Utilities seal the terminal cover of a voltage transformer with a wire through its screws. This is that screw.

- It stands on a pocket floor 28 mm above the casting. The pocket is 7 mm deep and open at the top and front, with its back wall 4.5 mm from the screw's axis.
- Below the floor is a lip 1 mm thick with a 2.8 mm hole, then a clear bore of at least 3.4 mm down to the casting.
- The casting has an M3 x 0.5 thread, 7 mm deep from its surface. At least 4.5 mm must engage.
- Once fitted to the cover, the screw must hang in it when undone and not drop out.
- Tightened lightly with a flat screwdriver. A sealing wire of up to 1.2 mm must pass through it.
- Indoor air, 6,000 a year.

Under the head the screw is 33 mm long: 28 mm to the casting and 5 mm of thread in it, so ten turns free it. Only the last 8 mm are threaded. The shank above is 2.62 mm, which is both the blank for rolling M3 and free to slide in the 2.8 mm lip. The thread is run through the lip once, and after that it can't slip back.

The head is 5.5 mm across and 6 mm high, so it stays 1 mm below the pocket's rim. A 1.5 mm cross hole, 2.5 mm above the seat, takes the wire. It runs square to the driver slot, and about 1.5 mm of metal is left between them. The slot is 0.8 mm wide and 1.2 mm deep, enough for light tightening.

The screw is turned from 5.5 mm cartridge brass rod on a sliding-head lathe, which steadies the rod close to the tool, and this brass takes a rolled thread well. Upsetting won't do: the head would take 26 mm of 2.62 mm wire, ten diameters, and two blows gather only about five. Slotting, thread rolling and drilling follow, then nickel plating.

The part in build123d (millimetres):

```python
"""Sealing screw."""

from build123d import *

SEAL_HEAD_D, SEAL_HEAD_H, SEAL_SLOT_W, SEAL_SLOT_H, SEAL_WIRE_HOLE, SEAL_WIRE_Z = 5.5, 6, 0.8, 1.2, 1.5, 2.5
SEAL_THREAD = 3
SEAL_SHANK = 2.62
SEAL_L = 33
SEAL_THREAD_L = 8
EDGE_BREAK = 0.3
UP, DOWN = (Align.CENTER, Align.CENTER, Align.MIN), (Align.CENTER, Align.CENTER, Align.MAX)

with BuildPart() as screw:
    Cylinder(SEAL_HEAD_D / 2, SEAL_HEAD_H, align=UP)
    chamfer(screw.edges().sort_by(Axis.Z)[-1], EDGE_BREAK)
    Cylinder(SEAL_SHANK / 2, SEAL_L, align=DOWN)
    with Locations((0, 0, -SEAL_L)):
        Cylinder(SEAL_THREAD / 2, SEAL_THREAD_L, align=UP)
    with Locations((0, 0, SEAL_HEAD_H)):
        Box(SEAL_HEAD_D, SEAL_SLOT_W, SEAL_SLOT_H, align=DOWN, mode=Mode.SUBTRACT)
    with Locations(Pos(0, 0, SEAL_WIRE_Z) * Rot(90, 0, 0)):
        Hole(SEAL_WIRE_HOLE / 2)

result = screw.part
```
